Valves and gauge of a vacuum oven screw into bought half couplings near the cabinet's outer face. A stub joins each coupling to the hot chamber, vacuum-tight.

Heights are measured outward from the chamber wall's inner face:

- wall: 4.76 thick, stainless 304, with a 19.3 mm hole; the seam is welded from inside
- coupling: stainless 304, 19 mm outside, its inner end at 42.1; it is welded to the stub
- fitting a pipe thread: 35 N·m of torque
- a hand leaning on the valve: 300 N sideways, 110 mm out from the wall's outer face
- heat led outward: at most 8 W with 200 K along the stub
- opening through it: at least 12 mm

Three go into each oven, 1,200 a year. The wall runs at up to 300 °C.

Strength against twisting wants diameter, and low heat flow wants little metal, so the neck is a wide, thin tube: 19 mm outside and 16.25 inside. It is turned from 304, which welds to both neighbours.

The neck leads 0.016 × 76 mm² × 200 / 37 mm = 6.6 W. Torque of 35 N·m gives 35,000 / 626 = 56 MPa in shear. The leaning hand gives 300 × 110 / 313 = 105 MPa in bending, about half of cold 304's strength and slightly below the 110 MPa left at 300 °C. A 16.5 mm bore would lead only 6 W, but the lean would then give 33,000 / 290 = 114 MPa and could bend a fully hot port a little.

Both ends thicken to 22 mm collars through short cones. The inner collar seats on the wall and sets the stub's depth, while a 19 mm spigot passes through to the inside weld. The outer one holds a socket, 19.15 mm wide and 3 deep, which centres the coupling for welding.

CAD program (build123d, mm):

```python
"""Port stub. Shouldered nipple: its collar seats on the chamber, its spigot is welded inside, and the coupling is welded into its socket.
The wide, thin neck bears 74 N m, or 580 N on the valve, when cold, but only 40 N m or 310 N at 300 C; it leads little heat out. Origin: the socket's floor."""

from build123d import *

CAB_W = 432
BORE = 304.8
WALL = 4.76
SLIP = 0.15  # the coupling's play in its socket, on the diameter
STUB_D, STUB_BORE, STUB_COLLAR_D, STUB_COLLAR_T, STUB_RAMP, STUB_SOCKET = 19, 16.25, 22, 1.5, 2.5, 3
COUPLING_D = 19
COUPLING_L = 17.5
PORT_SUNK = 4
PORT_END = CAB_W / 2 - PORT_SUNK
STUB_L = PORT_END - COUPLING_L - BORE / 2


def half_section(*points):
    """Radii and heights of a round piece, to revolve about z."""
    return Face(Wire.make_polygon([(r, 0, z) for r, z in points]))


STUB_SEAT = WALL - STUB_L
STUB_NECK = [(STUB_COLLAR_D / 2, -STUB_COLLAR_T), (STUB_D / 2, -STUB_COLLAR_T - STUB_RAMP), (STUB_D / 2, STUB_SEAT + STUB_COLLAR_T + STUB_RAMP), (STUB_COLLAR_D / 2, STUB_SEAT + STUB_COLLAR_T)]
STUB_CUP = [((COUPLING_D + SLIP) / 2, STUB_SOCKET), ((COUPLING_D + SLIP) / 2, 0), (STUB_BORE / 2, 0)]

with BuildPart() as stub:
    revolve(half_section((STUB_COLLAR_D / 2, STUB_SOCKET), *STUB_NECK, (STUB_COLLAR_D / 2, STUB_SEAT), (STUB_D / 2, STUB_SEAT), (STUB_D / 2, -STUB_L), (STUB_BORE / 2, -STUB_L), *STUB_CUP[::-1]))

result = stub.part
```
